Design a servo motor's rear end, with its bearing, resolver and two cable receptacles. Depths run rearward from the housing's joint face. The housing has an 89 H7 seat, O-ring sealed, and M4 threads at (±45, 28) and (±28, -45) from the axis. The bearing, 15 x 35 x 11, starts at -19.5 and must slide; a wave washer and shim, 2.2 together, push it with 60 N. It brings 140 N sideways.

The resolver's flange is 37 across, from -4 to 4, and is turned before clamping. The receptacles are 21 square, with M2.5 screws on a 16 square and 11 mm lead holes, 49.15 above the axis at x = ±15; their shells need earthing. A three-pole plug, 7.5 x 20.4, passes at (34.25, -1.1), thermal leads at radius 34.8 and 120°. A resolver guard takes M3 screws at radius 33, a gasketed cover four more. It may reach 125 °C; 6,000 a year.

So many bosses, windows and seats in one piece ask for a die casting, in A380. The bearing seat and resolver seat are turned on one axis with the 89 mm spigot, so rotor and resolver stay centred.

The length is 21.5 mm because the receptacles are 21 square. Their deck is milled flat and left unpainted to earth them. It is about 7 mm thick, so the M2.5 holes stay blind and open no leak.

The bearing seat's floor is at -6.3, which gives washer and shim their 2.2 mm. An O-ring groove in the seat keeps the sliding outer ring from creeping round. The resolver's pad ends at 3.8, so its flange stands 0.2 proud and the clamps press on it, not on the pad. Six ribs tie the hub to the spigot across a 3.5 mm web, which has windows for the plug and the thermal leads. A separate boss takes the earth screw.

CAD program (FreeCAD, mm):

```python
"""Rear shield. z runs rearward from the housing's joint face and y is up.

Sizes whose names end in _AT are distances behind the motor's mounting face, which lies 149 in front of the joint face.
"""

import math
import FreeCAD as App
import Part
from FreeCAD import Vector

FRAME = 98.3  # across the flats of flange and housing
HALF = FRAME / 2
LEAD_IN = 0.5
STOCK = 0.5  # left on a die casting's machined faces
DRAFT, CORE_DRAFT, CAST_RADIUS = 1.5, 2, 0.7  # die castings: outside, inside, and in their corners
PITCHES = {2.5: 0.45, 3: 0.5, 4: 0.7, 6: 1}
TAP_DRILLS = {2.5: 2.05, 3: 2.5, 4: 3.3, 6: 5}
CLEARANCE_HOLES = {2.5: 2.7, 3: 3.4, 4: 4.5}
REAR_AT = 149  # the joint between housing and rear shield
SPIGOT_SEAT = 89
SPIGOT_D = SPIGOT_SEAT - 0.01  # H7/h6: the spigots centre the rotor in the stator
O_GROOVE_D, O_GROOVE_W, O_GROOVE_OFF = 86.6, 2, 2  # 20% squeeze; its place from the joint face
SCREW_FAR, SCREW_NEAR = 45, 28
REAR_SCREWS = [(sx * x, y) for x, y in ((SCREW_FAR, SCREW_NEAR), (SCREW_NEAR, -SCREW_FAR)) for sx in (1, -1)]
SHIELD_SCREW = 4
REAR_BEARING, REAR_BEARING_AT = (15, 35, 11, 21.4), 129.5  # 6202-2RS, floating
CREEP_GROOVE_D, CREEP_RING_AT = 37.6, REAR_BEARING_AT + REAR_BEARING[2] / 2  # an O-ring, squeezed 13%, keeps the floating ring from creeping in its seat
WAVE_AT = REAR_BEARING_AT + REAR_BEARING[2]
WAVE_H = 1.7
SHIM_T = 0.5
WAVE_FLOOR = WAVE_AT + WAVE_H + SHIM_T - REAR_AT
SWITCH_TURN = 120
HEADER_OUT = 34.25
HEADER_T = 7.5
HEADER_W = 18.2
LATCH_T = 1
LATCH_GAP = 1.2
RESOLVER_AT = 145
RESOLVER_SEAT = 37
RESOLVER_FLANGE_L = 8
CLAMP_OUT = 21.5
CLAMP_ANGLES = (30, 150, 270)
INNER_SCREW = 3
INNER_THREAD_L = 6.5
GUARD_OUT = 33
GUARD_ANGLES = (90, 210, 330)
REAR_L, REAR_WALL, DECK_T = 21.5, 3.4, 7
DECK_HALF, DECK_DROP, PAD_HALF, SHOULDER_FOOT = 28, 45, 23, 43.5
KEEL_HALF, KEEL_RISE = 23, 43  # the underside
DECK_STOCK = 0.9
REAR_TAPER = REAR_L * math.tan(math.radians(DRAFT))
REAR_EAR_R, REAR_EAR_T = 4, 4
REAR_SPIGOT_L, REAR_SPIGOT_INNER = 7, 41
WEB_T, REAR_RIB_T, REAR_RIB_H, BOSS_R, BOSS_H = 3, 2.6, 5, 3.5, 6.5
REAR_HUB_R, REAR_HUB_L, REAR_LIP_D, RESOLVER_PAD_R = 21.5, 19, 28, 26.7
RESOLVER_PAD = RESOLVER_AT + RESOLVER_FLANGE_L - REAR_AT - 0.2  # the resolver's flange stands proud, so that the washers clamp it
WINDOW_OUT, WINDOW_W, WINDOW_ARC = 34.8, 10, 30  # the thermal plug passes it
PLUG_WINDOW_PLAY = 0.8  # round the phase plug and its latch
EARTH_X, EARTH_Y, EARTH_BOSS_R, EARTH_TOP, EARTH_SCREW, EARTH_SCREW_L = 29, 18, 4.2, 4.5, 4, 8
COVER_BOSS_R = 4.3
COVER_SCREWS = [(sx * x, y) for x, y in ((30.8, 33.2), (30.6, -31.4)) for sx in (1, -1)]
COVER_SCREW = 3
COVER_THREAD_L = 7
SWIVEL_X = 15
SWIVEL_AT = REAR_AT + REAR_L / 2
BASE_SCREW_PITCH = 16
LEAD_WAY = 11
BASE_SCREW = 2.5
BASE_THREAD_L = 5


def polar(radius, angle):
    return radius * math.cos(math.radians(angle)), radius * math.sin(math.radians(angle))


def slope(length, angle):
    return length * math.tan(math.radians(angle))


def turned(*points):
    """The solid whose half section runs through (radius, z) points."""
    section = Part.makePolygon([Vector(r, 0, z) for r, z in [*points, points[0]]])
    return Part.Face(section).revolve(Vector(0, 0, 0), Vector(0, 0, 1), 360)


def outline(corners, z):
    """The outline through (x, y, corner radius) points, at height z."""
    points = [Vector(x, y, z) for x, y, _ in corners]
    rounds = []
    for before, corner, after, (_, _, radius) in zip(points[-1:] + points, points, points[1:] + points[:1], corners):
        back, ahead = (before - corner).normalize(), (after - corner).normalize()
        half_angle = back.getAngle(ahead) / 2
        run = radius / math.tan(half_angle)
        middle = corner + (back + ahead).normalize() * (radius / math.sin(half_angle) - radius)
        rounds.append((corner + back * run, middle, corner + ahead * run))
    edges = []
    for (start, middle, end), following in zip(rounds, rounds[1:] + rounds[:1]):
        if (end - start).Length > 1e-6:
            edges.append(Part.Arc(start, middle, end).toShape())
        edges.append(Part.LineSegment(end, following[0]).toShape())
    return Part.Wire(edges)


def both_sides(corners):
    return [*corners, *[(-x, y, radius) for x, y, radius in reversed(corners)]]


def inset(corners, distances):
    """The corners of an anticlockwise outline whose sides are moved inward, each by its distance."""
    lines = []
    for (x0, y0, _), (x1, y1, _), distance in zip(corners, corners[1:] + corners[:1], distances):
        length = math.hypot(x1 - x0, y1 - y0)
        nx, ny = (y0 - y1) / length, (x1 - x0) / length
        lines.append((nx, ny, nx * x0 + ny * y0 + distance))
    return [((c * e - f * b) / (a * e - d * b), (a * f - d * c) / (a * e - d * b), corner[2]) for (a, b, c), (d, e, f), corner in zip(lines[-1:] + lines, lines, corners)]


def shrunk(corners, distance):
    """The corners of an anticlockwise outline moved inward all round, its arcs staying concentric."""
    moved = []
    for (x0, y0, _), (x1, y1, radius), (x2, y2, _), (x, y, _) in zip(corners[-1:] + corners, corners, corners[1:] + corners[:1], inset(corners, [distance] * len(corners))):
        convex = (x1 - x0) * (y2 - y1) > (y1 - y0) * (x2 - x1)
        if radius:
            radius += -distance if convex else distance
        moved.append((x, y, radius))
    return moved


def drafted(corners, start, end, draft):
    """A block from z = start to z = end that narrows by its draft."""
    far = shrunk(corners, slope(abs(end - start), draft))
    return Part.makeLoft([outline(corners, start), outline(far, end)], True, True)


def rectangle(x, y, length, width, radius=0):
    """The corners of a rectangle about (x, y)."""
    return [(x + sx * length / 2, y + sy * width / 2, radius) for sx, sy in ((-1, -1), (1, -1), (1, 1), (-1, 1))]


def ear_outline(x, y, radius, z):
    """A slot that runs inward from a screw."""
    outer = Vector(x, y, z)
    along = Vector(x, y, 0).normalize()
    inner = outer - along * (2 * REAR_EAR_R)
    across = Vector(-along.y, along.x, 0) * radius
    return Part.Wire([Part.LineSegment(inner - across, outer - across).toShape(),
                      Part.Arc(outer - across, outer + along * radius, outer + across).toShape(),
                      Part.LineSegment(outer + across, inner + across).toShape(),
                      Part.Arc(inner + across, inner - along * radius, inner - across).toShape()])


def window_outline(radius, z):
    """The thermal plug's window, a slot along an arc."""
    first, last = SWITCH_TURN - WINDOW_ARC / 2, SWITCH_TURN + WINDOW_ARC / 2

    def at(out, angle):
        return Vector(*polar(out, angle), z)

    outer, inner = WINDOW_OUT + radius, WINDOW_OUT - radius
    last_tip = at(WINDOW_OUT, last) + Vector(*polar(radius, last + 90), 0)
    first_tip = at(WINDOW_OUT, first) + Vector(*polar(radius, first - 90), 0)
    return Part.Wire([Part.Arc(at(outer, first), at(outer, SWITCH_TURN), at(outer, last)).toShape(),
                      Part.Arc(at(outer, last), last_tip, at(inner, last)).toShape(),
                      Part.Arc(at(inner, last), at(inner, SWITCH_TURN), at(inner, first)).toShape(),
                      Part.Arc(at(inner, first), first_tip, at(outer, first)).toShape()])


def drill_depth(thread, length):
    """How deep the tap drill's full diameter goes."""
    return length + 1.6 * PITCHES[thread]


def tapped_hole(thread, length, place, direction):
    """A blind tapped hole from its place along a direction, with its countersink and the drill's point."""
    major, core, depth, mouth = thread / 2, TAP_DRILLS[thread] / 2, drill_depth(thread, length), 0.05 * thread
    hole = turned((0, 0), (major + mouth, 0), (major, mouth), (major, length), (core, length), (core, depth), (0, depth + slope(core, 20)))
    hole.Placement = App.Placement(Vector(*place), App.Rotation(Vector(0, 0, 1), direction))
    return hole


def rear_corners(deck):
    return both_sides([(KEEL_HALF, -HALF, 2.5), (KEEL_HALF, -KEEL_RISE, 2), (HALF, -PAD_HALF, 3), (HALF, PAD_HALF, 3), (SHOULDER_FOOT, PAD_HALF, 1.5), (DECK_HALF, DECK_DROP, 2), (DECK_HALF, deck, 1.5)])


def room_corners():
    """The mouth of the room that holds the resolver and the leads."""
    wall = REAR_TAPER + REAR_WALL
    shoulder_run = (SHOULDER_FOOT - DECK_HALF) / (DECK_DROP - PAD_HALF)
    keel_run = (HALF - KEEL_HALF) / (KEEL_RISE - PAD_HALF)
    corners = both_sides([(KEEL_HALF - keel_run * (HALF - KEEL_RISE), -HALF, 4), (HALF, -PAD_HALF, 4), (HALF, PAD_HALF - (HALF - SHOULDER_FOOT) / shoulder_run, 4), (DECK_HALF - shoulder_run * (HALF - DECK_DROP), HALF, 3)])
    return inset(corners, [wall, wall, wall, DECK_T, wall, wall, wall, wall])


def rear_room(top):
    """The die's core for that room, which spares the bosses of the cover's screws."""
    room = drafted(room_corners(), top, WEB_T, CORE_DRAFT)
    room = room.makeFillet(CAST_RADIUS, [e for e in room.Edges if abs(e.CenterOfMass.z - WEB_T) < 0.01])
    return room.cut([Part.makeCone(COVER_BOSS_R + slope(top - WEB_T, CORE_DRAFT), COVER_BOSS_R, top - WEB_T, Vector(x, y, WEB_T)) for x, y in COVER_SCREWS])


def rear_shield_casting():
    """The casting, with its bore still solid."""
    parting, top = -STOCK, REAR_L + STOCK
    spigot = SPIGOT_D / 2 + STOCK
    casting = drafted(rear_corners(HALF + DECK_STOCK), parting, top, DRAFT)
    ear_end = REAR_EAR_R - slope(REAR_EAR_T - parting, 2 * DRAFT)
    casting = casting.fuse([Part.makeLoft([ear_outline(x, y, REAR_EAR_R, parting), ear_outline(x, y, ear_end, REAR_EAR_T)], True, True) for x, y in REAR_SCREWS])
    # the room, the resolver's pad and the earth boss
    casting = casting.cut(rear_room(top))
    added = [Part.makeCone(RESOLVER_PAD_R + 0.1, RESOLVER_PAD_R, RESOLVER_PAD + STOCK - WEB_T, Vector(0, 0, WEB_T)),
             Part.makeCone(EARTH_BOSS_R + 0.2, EARTH_BOSS_R, EARTH_TOP - WEB_T, Vector(EARTH_X, EARTH_Y, WEB_T))]
    # toward the stator: spigot, bearing hub, six ribs and the screw bosses
    added.append(turned((REAR_SPIGOT_INNER - 0.7, parting), (spigot + 0.2, parting), (spigot, -REAR_SPIGOT_L), (REAR_SPIGOT_INNER + 0.4, -REAR_SPIGOT_L), (REAR_SPIGOT_INNER, parting - 0.7)))
    added.append(turned((0, parting), (REAR_HUB_R + 1.5, parting), (REAR_HUB_R + 0.5, parting - 1), (REAR_HUB_R - 0.2, -REAR_HUB_L), (0, -REAR_HUB_L)))
    rib = drafted(rectangle((REAR_HUB_R + REAR_SPIGOT_INNER) / 2, 0, REAR_SPIGOT_INNER - REAR_HUB_R + 3, REAR_RIB_T), parting, -REAR_RIB_H, 2 * CORE_DRAFT)
    added += [rib.rotated(Vector(0, 0, 0), Vector(0, 0, 1), angle) for angle in range(30, 360, 60)]
    for x, y in [*[polar(CLAMP_OUT, a) for a in CLAMP_ANGLES], *[polar(GUARD_OUT, a) for a in GUARD_ANGLES], (EARTH_X, EARTH_Y)]:
        added.append(Part.makeCone(BOSS_R, BOSS_R + 0.4, BOSS_H + parting, Vector(x, y, -BOSS_H)))
    casting = casting.fuse(added).removeSplitter()
    window_end = WINDOW_W / 2 + slope(WEB_T - parting, 2 * CORE_DRAFT)
    window = Part.makeLoft([window_outline(WINDOW_W / 2, parting), window_outline(window_end, WEB_T)], True, True)
    plug_window = drafted(rectangle(HEADER_OUT, -(LATCH_GAP + LATCH_T) / 2, HEADER_T + 2 * PLUG_WINDOW_PLAY, HEADER_W + LATCH_GAP + LATCH_T + 2 * PLUG_WINDOW_PLAY, 2), parting, WEB_T, -2 * CORE_DRAFT)
    return casting.cut([window, plug_window])


def base_screws():
    """The eight screws of the two receptacles: x, and the distance behind the mounting face."""
    side = BASE_SCREW_PITCH / 2
    return [(x + dx, SWIVEL_AT + dz) for x in (SWIVEL_X, -SWIVEL_X) for dx in (side, -side) for dz in (side, -side)]


def rear_tapped_holes():
    """Thread, its length and the mouths of the holes that are tapped from behind."""
    return [(COVER_SCREW, COVER_THREAD_L, [(x, y, REAR_L) for x, y in COVER_SCREWS]),
            (INNER_SCREW, INNER_THREAD_L, [(*polar(CLAMP_OUT, a), RESOLVER_PAD) for a in CLAMP_ANGLES]),
            (INNER_SCREW, INNER_THREAD_L, [(*polar(GUARD_OUT, a), WEB_T) for a in GUARD_ANGLES]),
            (EARTH_SCREW, EARTH_SCREW_L, [(EARTH_X, EARTH_Y, EARTH_TOP)])]


spigot, bearing, resolver, lip = SPIGOT_D / 2, REAR_BEARING[1] / 2, RESOLVER_SEAT / 2, REAR_LIP_D / 2
resolver_floor, groove = RESOLVER_AT - REAR_AT, -O_GROOVE_OFF
shield = rear_shield_casting()
# turned: joint face, spigot with its O-ring groove, bearing seat, resolver seat and pad, rear face
shield = shield.common(turned((bearing + LEAD_IN, -REAR_HUB_L), (spigot - LEAD_IN, -REAR_HUB_L), (spigot - LEAD_IN, -REAR_SPIGOT_L), (spigot, 2 * LEAD_IN - REAR_SPIGOT_L),
                              (spigot, groove - O_GROOVE_W), (O_GROOVE_D / 2, groove - O_GROOVE_W), (O_GROOVE_D / 2, groove), (spigot, groove), (spigot, 0), (FRAME, 0), (FRAME, REAR_L),
                              (RESOLVER_PAD_R + 1, REAR_L), (RESOLVER_PAD_R + 1, RESOLVER_PAD), (resolver + LEAD_IN, RESOLVER_PAD), (resolver, RESOLVER_PAD - LEAD_IN), (resolver, resolver_floor),
                              (lip, resolver_floor), (lip, WAVE_FLOOR), (bearing, WAVE_FLOOR), (bearing, LEAD_IN - REAR_HUB_L)))
shield = shield.cut(Part.makeCylinder(CREEP_GROOVE_D / 2, O_GROOVE_W, Vector(0, 0, CREEP_RING_AT - REAR_AT - O_GROOVE_W / 2)))
# the connector deck is milled flat
shield = shield.cut(Part.makeBox(FRAME, FRAME, FRAME, Vector(-HALF, HALF, -HALF)))
down, forward = Vector(0, -1, 0), Vector(0, 0, -1)
holes = []
for x in (SWIVEL_X, -SWIVEL_X):
    mouth = Vector(x, HALF, SWIVEL_AT - REAR_AT)
    holes.append(Part.makeCylinder(LEAD_WAY / 2, DECK_T + 1.2, mouth, down))
    holes.append(Part.makeCone(LEAD_WAY / 2 + LEAD_IN, LEAD_WAY / 2, LEAD_IN, mouth, down))
for x, z in base_screws():
    holes.append(tapped_hole(BASE_SCREW, BASE_THREAD_L, (x, HALF, z - REAR_AT), down))
for x, y in REAR_SCREWS:
    holes.append(Part.makeCylinder(CLEARANCE_HOLES[SHIELD_SCREW] / 2, REAR_EAR_T, Vector(x, y, 0)))
for thread, length, places in rear_tapped_holes():
    for place in places:
        holes.append(tapped_hole(thread, length, place, forward))
shield = shield.cut(holes)

result = shield.removeSplitter()
Part.show(result)
```
